Four splice trays in a fibre closure hinge on this part, which also stores uncut fibre tubes, 2 mm thick, behind them at a bend radius of at least 30 mm. Its datum is the top of a post on the closure's axis, with an M5 thread in the middle and two 12.2 mm wide slots between fins, one at each end of its 36 mm width. The stub of the post's sprue, 3.6 mm thick, stands on it 5.6 mm behind the middle. Each tray is 95 mm wide and 7 mm thick, with arms 4.4 mm wide centred 18.4 mm either side of the middle and 3 mm pins that end at 25.2 mm; the first axis is 9.5 mm above the datum and 12.5 mm in front of the post's, each next one 5 mm higher and 7 mm further back, and the front tray must stop just past level. The arms' front is 2.1 mm from the pins' axis up to 7.5 mm along, then slopes out to 3.5 mm at 21.5 mm. All of it stays inside a cover of 52 mm radius that ends 198 mm above the post, from -40 to +60 °C; 20,000 a year.

Stepped pivots, a stop and a storage tray in one piece point to injection moulding. Glass-filled nylon (PA6-GF30) is stiff enough for the cheeks when the trays' arms snap in.

The front is a channel whose cheeks slope with the pivots. Grooves lead each pin to a 3.25 mm hole behind a 1 mm step; the tray's arm springs in, then the pin clicks home. Side slides in the mould form the holes.

Two noses stop the front tray at 103°, on its arms 17 mm from the pivot. That short lever is a limit: 8 N at the tray's tip, 165 mm out, already puts 78 N on them.

On the back is the storage tray, 82 mm wide and 12 mm deep. Guides of 29.1 mm radius keep a tube's middle at 30 mm or more right up to their tips, where draft takes 0.08 mm off: 29.1 - 0.08 + 1 = 30.02 mm. Guides of 29 mm would leave 29.92 mm there, short of the 30 mm asked for. Six tabs hold the coil in.

One M5 screw fixes the bracket. Keys 11.9 mm wide drop into the post's slots, so it cannot turn.

CAD program (FreeCAD, mm):

```python
"""Tray bracket. A channel with stepped pivots, and the storage tray for uncut tubes on its back.

Origin level with the post's top, 13.5 mm behind the post's axis; y up, z to the back.
"""

import FreeCAD as App
import Part
from FreeCAD import Vector
from math import atan2, cos, degrees, radians, sin, tan

DRAFT = 0.6
SLOPE = tan(radians(DRAFT))
POST_Z = 115.5
POST_W = 36
POST_D = 16
FIN = 1.9
GATE_Y, GATE_D = 5.6, 3.6  # the sprue stands on the post
M5_HOLE = 5.5
TRAYS, PIVOT_Y, PIVOT_Z, TRAY_T, TRAY_STEP = 4, -12.5, 125, 7, 5
TRAY_FOOT = 21.5
ARM_X = 18.4
HUB_R = 2.1
PIN_D = 3
NECK_FRONT = 7.5
ARM_STOP = 17
SWINGS = (103, 95.7, 90.3, 86.2)  # each tray comes to lie on the one before; the last covers nothing
RACK_HALF, RACK_DEPTH, RACK_FLOOR, CHEEK_X, CHEEK_OVER, LEAD_X = 24.7, 33.5, 3.5, 20.75, 4, 23.7
PIVOT_D = PIN_D + 0.25
TIE_ROOM = 1.5  # two ribs hold the last tray off the plate, so that ties pass between
RACK_Y = PIVOT_Y + (TRAYS - 0.5) * TRAY_T + TIE_ROOM
PIVOTS = [(PIVOT_Z - POST_Z + k * TRAY_STEP, PIVOT_Y - RACK_Y + k * TRAY_T) for k in range(TRAYS)]
STORE_W, STORE_FOOT, STORE_TOP, STORE_R, STORE_T, STORE_WALL = 82, 34, 185, 40, 12, 2  # storage tray
DRUM_R = 29.1  # guides that keep a stored tube's middle at a radius of 30, even at their drafted tips
STORE_FLARE = [(RACK_HALF, 0), (RACK_HALF, 27), (STORE_W / 2, 48)]
STORE_ENTRY, STORE_TIE_Y, STORE_ROWS, STORE_TAB_W, STORE_TAB_L = 24, 57, (81, 138), 7, 12
FOOT_RIBS = [((-16, 20), (16, 20)), *[((x, 10), (x, 35.2 + abs(x) / 10)) for x in (-11, 0, 11)]]


def normal(angle):
    return Vector(cos(angle), sin(angle), 0)


def prism(corners, z, height, slope=SLOPE):
    """A solid that narrows from a counter-clockwise polygon of (x, y, corner radius) at height z."""
    inset, rise = abs(height) * slope, Vector(0, 0, height)
    points = [Vector(x, y, z) for x, y, _ in corners]

    bends = []  # centre, radius (negative in a hollow corner), angle of the first normal, turn
    for i, (_, _, r) in enumerate(corners):
        before = points[i] - points[i - 1]
        after = points[(i + 1) % len(points)] - points[i]
        turn = atan2(before.cross(after).z, before.dot(after))
        first = atan2(before.x, -before.y)
        if turn < 0:
            r = -r
        centre = points[i] + normal(first + turn / 2) * (r / cos(turn / 2))
        if r and bends and (centre - bends[-1][0]).Length < 1e-6:
            bends[-1][3] += turn  # two corners make one round end
        else:
            bends.append([centre, r, first, turn])

    seams = []  # lines from bottom to top: one at a sharp corner, three along a round one
    for centre, r, first, turn in bends:
        if r == 0 and turn > 0:
            tip = centre + rise + normal(first + turn / 2) * (inset / cos(turn / 2))
            seams.append([(centre, tip)])
        else:
            normals = [normal(first + part * turn) for part in (0, 0.5, 1)]
            seams.append([(centre - n * r, centre + rise - n * (r - inset)) for n in normals])

    faces, bottom, top = [], [], []
    for i, (centre, r, first, turn) in enumerate(bends):
        (a, a_top), (b, b_top) = seams[i - 1][-1], seams[i][0]
        faces.append(Part.Face(Part.makePolygon([a, b, b_top, a_top, a])))
        bottom.append(Part.LineSegment(a, b).toShape())
        top.append(Part.LineSegment(a_top, b_top).toShape())
        if len(seams[i]) == 3:
            line = Part.LineSegment(b, b_top).toShape()
            faces.append(line.revolve(centre, Vector(0, 0, turn), degrees(abs(turn))))
            if r:
                bottom.append(Part.Arc(*[seam[0] for seam in seams[i]]).toShape())
            top.append(Part.Arc(*[seam[1] for seam in seams[i]]).toShape())
    faces += [Part.Face(Part.Wire(bottom)), Part.Face(Part.Wire(top))]
    return Part.makeSolid(Part.makeShell(faces))


def between(x0, x1, y0, y1, r=0):
    """A rectangle by its edges, with corner radius r."""
    return [(x0, y0, r), (x1, y0, r), (x1, y1, r), (x0, y1, r)]


def both_sides(side):
    """Corners on the +x side, followed by their mirror images."""
    return side + [(-x, *rest) for x, *rest in side[::-1]]


def tray_rim(width, foot, top, r, wall, high, lower_side, entry):
    """One wall at a tray's foot, one round its sides and top, and a way in for tubes at each corner between them."""

    def outline(inset):
        return between(inset - width / 2, width / 2 - inset, foot + inset, top - inset, r - inset)

    def flared(inset):
        side = [(x - inset, y, 0) for x, y in lower_side]
        return both_sides([*side, (width / 2 - inset, top - inset, r - inset)])

    inside = prism(outline(wall - high * SLOPE), high, -high)
    foot_wall = (
        prism(outline(0), 0, high)
        .cut(inside)
        .common(prism(between(-entry, entry, 0, foot + r), 0, high))
    )
    side_wall = prism(flared(0) + flared(wall)[::-1], 0, high)
    return foot_wall.fuse(side_wall)


def tongues(width, foot, top, wall, rows, across, long, root):
    """Six round-ended shapes that reach in from a tray's rim, and begin root deep in it."""
    x, y0, y1 = width / 2 - wall, foot + wall, top - wall
    half = across / 2
    shape = [(-root, half, 0), (-root, -half, 0), (long, -half, half), (long, half, half)]
    places = [(0, y0, 0, 1), (0, y1, 0, -1), *[(s * x, y, -s, 0) for s in (1, -1) for y in rows]]
    return [
        [(px + u * dx - v * dy, py + u * dy + v * dx, r) for u, v, r in shape]
        for px, py, dx, dy in places
    ]


def store_windows():
    """The room under the storage tray's tabs, open to the front."""
    shapes = tongues(STORE_W, STORE_FOOT, STORE_TOP, STORE_WALL, STORE_ROWS, STORE_TAB_W + 4, STORE_TAB_L + 2, 0.3)
    return [prism(shape, 0, STORE_T - STORE_WALL) for shape in shapes]


(y0, z0), rise, grow = PIVOTS[0], TRAY_STEP / TRAY_T, RACK_DEPTH * SLOPE
cheek_top = y0 + CHEEK_OVER - z0 * rise
arm = HUB_R + (TRAY_T / 2 - HUB_R) * (ARM_STOP - NECK_FRONT) / (TRAY_FOOT - NECK_FRONT)
swing = radians(-SWINGS[0])
stop_y = y0 + ARM_STOP * cos(swing) + arm * sin(swing)
stop_z = z0 + ARM_STOP * sin(swing) - arm * cos(swing)

rack = Part.makeBox(2 * RACK_HALF, cheek_top, RACK_DEPTH, Vector(-RACK_HALF, 0, -RACK_DEPTH))
rack = rack.cut(
    prism(between(-CHEEK_X - grow, CHEEK_X + grow, RACK_FLOOR - grow, 2 * cheek_top), -RACK_DEPTH, RACK_DEPTH)
)
slant = [(cheek_top, 0), (cheek_top - RACK_DEPTH * rise, -RACK_DEPTH), (cheek_top, -RACK_DEPTH), (cheek_top, 0)]
rack = rack.cut(
    Part.Face(Part.makePolygon([Vector(-RACK_HALF, y, z) for y, z in slant])).extrude(Vector(2 * RACK_HALF, 0, 0))
)

for x in (ARM_X + 1, -ARM_X - 1):  # noses that stop the front tray
    root = between(x - 4.5, x + 4.5, 0, RACK_FLOOR - grow)
    tip = between(x - 3.5, x + 3.5, stop_y - 1.6, stop_y)
    wires = [
        Part.makePolygon([Vector(px, py, z) for px, py, _ in shape + shape[:1]])
        for shape, z in ((root, -RACK_DEPTH), (tip, stop_z))
    ]
    rack = rack.fuse(Part.makeLoft(wires, True))

for y, z in PIVOTS:
    lead = LEAD_X + 8 * SLOPE
    rack = rack.cut(prism(between(-lead, lead, y - (PIN_D + 0.5) / 2, y + (PIN_D + 0.5) / 2), z - 8, 8))
    rack = rack.cut(Part.makeCylinder(PIVOT_D / 2, 2 * RACK_HALF, Vector(RACK_HALF, y, z), Vector(-1, 0, 0)))

key_z = POST_D - 2 * FIN - 0.3
for x in (-(POST_W - 6) / 2, (POST_W - 6) / 2):  # keys between the post's fins
    rack = rack.fuse(Part.makeBox(2, 3, key_z, Vector(x - 1, -3, -RACK_Y - key_z / 2)))
rack = rack.cut(
    Part.makeCylinder(M5_HOLE / 2, 2 * RACK_FLOOR, Vector(0, -RACK_FLOOR, -RACK_Y), Vector(0, 1, 0))
)
rack = rack.cut(  # clears the stub of the post's sprue
    Part.makeBox(GATE_D + 1, 1, GATE_Y + GATE_D, Vector(-(GATE_D + 1) / 2, -0.5, -RACK_Y))
)

inset = STORE_WALL / 2  # the plate's edge lies within the rim
plate = both_sides(
    [*[(x - inset, y, 0) for x, y in STORE_FLARE], (STORE_W / 2 - inset, STORE_TOP - inset, STORE_R - inset)]
)
rack = rack.fuse(prism(plate, 0, STORE_WALL))
rack = rack.fuse(
    tray_rim(STORE_W, STORE_FOOT, STORE_TOP, STORE_R, STORE_WALL, STORE_T, STORE_FLARE, STORE_ENTRY)
)

r = 1.5 / 2
((left, level), (right, _)), *uprights = FOOT_RIBS
lower, upper = [], []
for (x, foot), (_, head) in uprights:
    lower += [(x - r, level - r, 0), (x - r, foot - r, r), (x + r, foot - r, r), (x + r, level - r, 0)]
    upper += [(x - r, level + r, 0), (x - r, head + r, r), (x + r, head + r, r), (x + r, level + r, 0)]
ribs = [
    *lower,
    (right + r, level - r, r),
    (right + r, level + r, r),
    *upper[::-1],
    (left - r, level + r, r),
    (left - r, level - r, r),
]
rack = rack.fuse(prism(ribs, STORE_WALL, STORE_T / 2))

tie_top = STORE_TOP - STORE_R / 2
for x in (-ARM_X, ARM_X):
    rack = rack.fuse(
        Part.makeBox(1.6, tie_top - STORE_TIE_Y, TIE_ROOM, Vector(x - 0.8, STORE_TIE_Y, -TIE_ROOM))
    )

guides = []  # four guides inside the coil
high = STORE_T - 2 * STORE_WALL
low_y, high_y = STORE_FOOT + STORE_R, STORE_TOP - STORE_R
for y, y_min, y_max in ((low_y, STORE_FOOT, low_y), (high_y, high_y, STORE_TOP)):
    centre = Vector(0, y, STORE_WALL)
    ring = Part.makeCone(DRUM_R, DRUM_R - high * SLOPE, high, centre).cut(
        Part.makeCone(DRUM_R - 1.5, DRUM_R - 1.5 + high * SLOPE, high, centre)
    )
    for x_min, x_max in ((-STORE_W / 2, -STORE_TAB_W), (STORE_TAB_W, STORE_W / 2)):
        guides.append(ring.common(prism(between(x_min, x_max, y_min, y_max), STORE_WALL, high)))
rack = rack.multiFuse(guides)

for window in store_windows():
    rack = rack.cut(window)
tabs = tongues(STORE_W, STORE_FOOT, STORE_TOP, STORE_WALL, STORE_ROWS, STORE_TAB_W, STORE_TAB_L, 1)
rack = rack.multiFuse([prism(tab, STORE_T - STORE_WALL, STORE_WALL, 0) for tab in tabs])

# holes and slots for ties
tie_holes = [
    (side * (STORE_W - 20) / 2 + dx, STORE_TIE_Y + dy) for side in (-1, 1) for dx in (-2.5, 2.5) for dy in (-3, 3)
]
for x, y in tie_holes:
    rack = rack.cut(Part.makeBox(2, 3.2, STORE_WALL, Vector(x - 1, y - 1.6, 0)))
slot_y = sum(STORE_ROWS) / 2
for x in (-9.5, 9.5):
    rack = rack.cut(prism(between(x - 2.5, x + 2.5, slot_y - 13, slot_y + 13, 2.5), 0, STORE_WALL, 0))

result = rack.removeSplitter()
Part.show(result)
```
